- The gripping surface of a small race car's tyre.
- Goes round a soft sponge ring, 53 mm across and 25 mm wide; the finished tyre is to measure 54 mm.
- Runs on a smooth, dry indoor track at about 2.6 m/s.
- Thrust at the tread: up to 2 N. Load on the wheel: up to 8 N.
- Must stay on the sponge in both directions of thrust.
- Any join must leave no step that the wheel could feel, and must not peel.
- No mould is available. Four needed a year.

Without a mould a seamless sleeve is out, so the skin is a strip with one join. I use self-adhesive silicone sheet, 0.5 mm thick, which takes the sponge from 53 to 54 mm. It is cut flat, 25 mm wide and about 179 mm long, then wound on.

A butt join would leave two free ends to peel, and a plain lap would make a 0.5 mm bump. So the first end is tucked down into the sponge and the last end covers it at the tread's own radius. The strip sinks through a gentle 10 mm bend, which the soft sponge allows. This leaves a short hollow beside the seam, up to 0.55 mm deep; whether the wheel feels it is to be tested. The covered end runs 24° under the last one, about 11 mm. That gives 11 × 25 = 275 mm² of adhesive, and 2 N of thrust loads it with less than 0.01 MPa. I allow 0.05 mm for the adhesive between the layers.

CAD program (build123d, mm):

```python
"""Tyre skin. Self-adhesive silicone sheet, wrapped round the sponge; its first end sinks in under the last, which laps it up to +x."""

from math import acos, degrees
from build123d import *

UP = (0, 0, 1)
TYRE_D, TYRE_W, SKIN_T = 54, 25, 0.5
LAP_ANGLE = 24
LAP_GLUE = 0.05
TUCK_R = 10
SKIN_R = TYRE_D / 2 - SKIN_T
LAP_R = SKIN_R - SKIN_T - LAP_GLUE
TUCK_ANGLE = degrees(acos((LAP_R - TUCK_R) / (SKIN_R - TUCK_R)))

tuck = Vector(SKIN_R - TUCK_R, 0).rotate(Axis.Z, TUCK_ANGLE)
with BuildPart() as skin:
    with BuildSketch():
        with BuildLine():
            faces = []
            for t in (0, SKIN_T):
                under = CenterArc((0, 0), LAP_R + t, -LAP_ANGLE, LAP_ANGLE)
                rise = CenterArc(tuck, TUCK_R + t, 0, TUCK_ANGLE)
                Line(under @ 1, rise @ 0)
                tread = CenterArc((0, 0), SKIN_R + t, TUCK_ANGLE, 360 - TUCK_ANGLE)
                faces.append((under @ 0, tread @ 1))
            for ends in zip(*faces):
                Line(*ends)
        make_face()
    extrude(amount=TYRE_W, dir=UP)

result = skin.part
```
